- Guides five thumb keys in the round head of a control handle, and carries their circuit board. 100 a year.
- Datum: the board's top face, z up to the keys. The board is 37.4 across, with four holes for 2.2 tapping screws on a 29 circle, on the diagonals. Its switches have bodies 3.5 tall.
- Four outer keys: stems 5.6 (radial) x 6.4, centred at radius 12.8 on the main axes. Their undersides rest at z 19.5 and must land on a stop after 1.7.
- Centre key: 15.2 across. A flange of 17.4 keeps it in; its top rests at z 4. Its skirt lands on the board after 1.7.
- Support: four metal spacers on a 42.2 circle, on the diagonals, each with a 3.2 neck from z 10.3 to 14.3. Their clamping force must not pass through this part.
- The head's hollow is 47 across.
- A hard push of 50 N on any key must not hurt the switches. These end 0.7 before the keys do; a rubber buffer between each key and its switch takes up that 0.7 with about 10 N.

Five guides, four posts and four supports are wanted in one piece. At 100 a year a mould would not pay, so the part is printed in PA12, which also slides well against the keys.

A 3.7 mm plate lies in the 4 mm height of the spacers' necks. Its four forks, with 3.4 slots, slip round the necks and lie on the shoulders below, so that the clamping force stays in the metal. The forks have 0.3 of play above them, because a print can come out up to 0.25 too thick: that makes 3.95 at the most, where a 4 mm plate would be squeezed between the shoulders and the head. The outer keys' switches press the carrier down onto the shoulders.

Each stem has a rectangular guide with 0.15 of play on every side. The guides are 13.8 long, so a key pressed at its rim hardly tilts. They start at z 4, just above the switch bodies, and end at z 17.8. That top edge is the stop: a key resting at 19.5 lands on it after 1.7, and a blow goes into the carrier.

The centre key runs in a 15.5 bore with 1.2 of wall, whose lower edge at z 4 holds its flange. Four 5 mm posts with 1.7 pilot holes reach down to the board.

The part in CadQuery (millimetres):

```python
"""Key carrier. Guides the five keys, carries the key board on four posts, and sits with four forks on the necks of the head's spacers. The tops of the stems' guides stop the four outer keys. The board's top face is z = -1 here, so each z is 1 less than in the brief."""

import cadquery as cq

TUBE_D = 40
HEAD_ROOM_D = 47
HEAD_RIM_Z = 18.5
HEAD_PCD = 42.2
HEAD_BOSS_Z = 13.3
HEAD_SPACER_NECK_D = 3.2
CENTRE_KEY_D = 15.2
KEY_UNDER_Z = HEAD_RIM_Z
KEY_R, KEY_STEM_W, KEY_STEM_T, KEY_STEM_CORNER, KEY_PLAY, GUIDE_WALL = 12.8, 6.4, 5.6, 0.5, 0.15, 1.2
CARRIER_D, CARRIER_T, CARRIER_Z, POST_D, POST_PCD, POST_PILOT = 37.4, 3.7, 3, 5, 29, 1.7
FORK_W, FORK_SLOT, FORK_OUT_D = 6.4, HEAD_SPACER_NECK_D + 0.2, HEAD_ROOM_D - 0.6
FORK_PLAY = 0.3  # under the head: the necks are 4 high, and a print up to 0.25 too thick stays out of the clamping force
CARRIER_TOP = HEAD_BOSS_Z - FORK_PLAY
KEY_BOARD_Z = -1
SWITCH_TRAVEL = 1.3
KEY_PRELOAD, KEY_OVERTRAVEL = 0.3, 0.7  # a key rests on its switch, and goes on past its end to a stop: both outlast the printed pieces' 0.25
SWITCH_STROKE = SWITCH_TRAVEL - KEY_PRELOAD
KEY_STROKE = SWITCH_STROKE + KEY_OVERTRAVEL

bore, way_t, way_w = CENTRE_KEY_D / 2 + KEY_PLAY, KEY_STEM_T + 2 * KEY_PLAY, KEY_STEM_W + 2 * KEY_PLAY

plate_plane = cq.Workplane("XY", origin=(0, 0, CARRIER_TOP - CARRIER_T))
guide_plane = cq.Workplane("XY", origin=(0, 0, CARRIER_Z))
board_plane = cq.Workplane("XY", origin=(0, 0, KEY_BOARD_Z))

fork_slots = (
    plate_plane.polarArray(HEAD_PCD / 2 + FORK_W / 2, 45, 360, 4)
    .slot2D(FORK_W + FORK_SLOT, FORK_SLOT)
    .extrude(CARRIER_T)
)
forks = (
    plate_plane.polarArray(HEAD_PCD / 2, 45, 360, 4)
    .rect(2 * FORK_W, FORK_W)
    .extrude(CARRIER_T)
    .intersect(plate_plane.circle(FORK_OUT_D / 2).extrude(CARRIER_T))
    .cut(fork_slots)
)

guide = (
    guide_plane.rect(2 * KEY_R + way_t + 2 * GUIDE_WALL, way_w + 2 * GUIDE_WALL)
    .extrude(KEY_UNDER_Z - KEY_STROKE - CARRIER_Z)
    .edges("|Z")
    .fillet(KEY_STEM_CORNER + GUIDE_WALL)
)

posts = board_plane.polarArray(POST_PCD / 2, 45, 360, 4).circle(POST_D / 2).extrude(CARRIER_TOP - KEY_BOARD_Z)
pilots = board_plane.polarArray(POST_PCD / 2, 45, 360, 4).circle(POST_PILOT / 2).extrude(TUBE_D)

ways = (
    guide_plane.polarArray(KEY_R, 0, 360, 4)
    .rect(way_t, way_w)
    .extrude(KEY_UNDER_Z - CARRIER_Z)
    .edges("|Z")
    .fillet(KEY_STEM_CORNER)
)

carrier = (
    plate_plane.circle(CARRIER_D / 2)
    .extrude(CARRIER_T)
    .union(forks)
    .union(guide_plane.circle(bore + GUIDE_WALL).extrude(CARRIER_TOP - CARRIER_Z))
    .union(guide)
    .union(guide.rotate((0, 0, 0), (0, 0, 1), 90))
    .union(posts)
    .cut(pilots)
    .cut(guide_plane.circle(bore).extrude(KEY_UNDER_Z - CARRIER_Z))
    .cut(ways)
)

result = carrier
```
